A signal light has to stand beside the frame of a field robot, and we need its support.

Take the middle of the light's foot as origin, x pointing away from the robot. The support is fixed on top of a slotted rail, 20 mm wide, whose middle runs at x −35; M5 nuts slide anywhere along it. A taller rail rises directly behind, with its face at x −45.

The light is 300 mm high and weighs 0.28 kg. Its foot is 46 mm across and has three M4 threads on a 32 mm circle, the first toward +x. A 5 mm cable enters the foot's middle from below, through a rubber bush that wants a 10 mm hole. Branches or hands may push the light's top with 30 N from any side. It stands outdoors. 20 a year.

The rail's top and the light's foot can share one level, so a flat plate is enough: no bend, only a laser cut in 5 mm 5052, then tumbling for the edges.

30 N at 300 mm is 9 Nm. The weakest section runs through two of the light's screw holes, where 60 mm of width is left: 36 MPa.

The plate is 80 mm wide along the rail and tapers to 48 at its outer end, 25 mm beyond the light's middle, which covers the foot. Its inner edge stays 1 mm off the taller rail. Two 5.5 mm holes stand 60 mm apart on the rail's middle. When the light is pushed inward, the plate levers on its inner edge, 9 mm from them, which puts 500 N on each M5 screw.

The part in CadQuery (millimetres):

```python
"""Light bracket. Drawn from the robot's middle: the middle of the light's foot is at x 190, y 35, on the plate's top at z 5."""

import math
import cadquery as cq

BOTH = (1, -1)
THICK = 5
CLEAR = {3: 3.4, 4: 4.5, 5: 5.5}
CELL = 20
BASE_WIDE = 290
LIGHT_AT = (190, 35)
LIGHT_PCD = 32
LIGHT_SCREWS = 30
LIGHT_HOLE = 10  # for its cable, in a bush


def ring_of(pcd, count=4, start=45, at=(0, 0)):
    """Points on a bolt circle."""
    turns = [math.radians(start + 360 * k / count) for k in range(count)]
    return [(at[0] + pcd / 2 * math.cos(a), at[1] + pcd / 2 * math.sin(a)) for a in turns]


def light_screws():
    return [(BASE_WIDE / 2 + CELL / 2, LIGHT_AT[1] + s * LIGHT_SCREWS) for s in BOTH]


def light_bracket():
    (x, y), start = LIGHT_AT, BASE_WIDE / 2 + 1
    outline = [(start, y - 40), (start + 18, y - 40), (x + 25, y - 24), (x + 25, y + 24), (start + 18, y + 40), (start, y + 40)]
    plate = cq.Workplane("XY").polyline(outline).close().extrude(THICK).edges("|Z").fillet(5)
    for d, points in ((CLEAR[5], light_screws()), (CLEAR[4], ring_of(LIGHT_PCD, 3, 0, LIGHT_AT)), (LIGHT_HOLE, [LIGHT_AT])):
        plate = plate.faces(">Z").workplane(origin=(0, 0, 0)).pushPoints(points).hole(d)
    return plate


result = light_bracket()
```
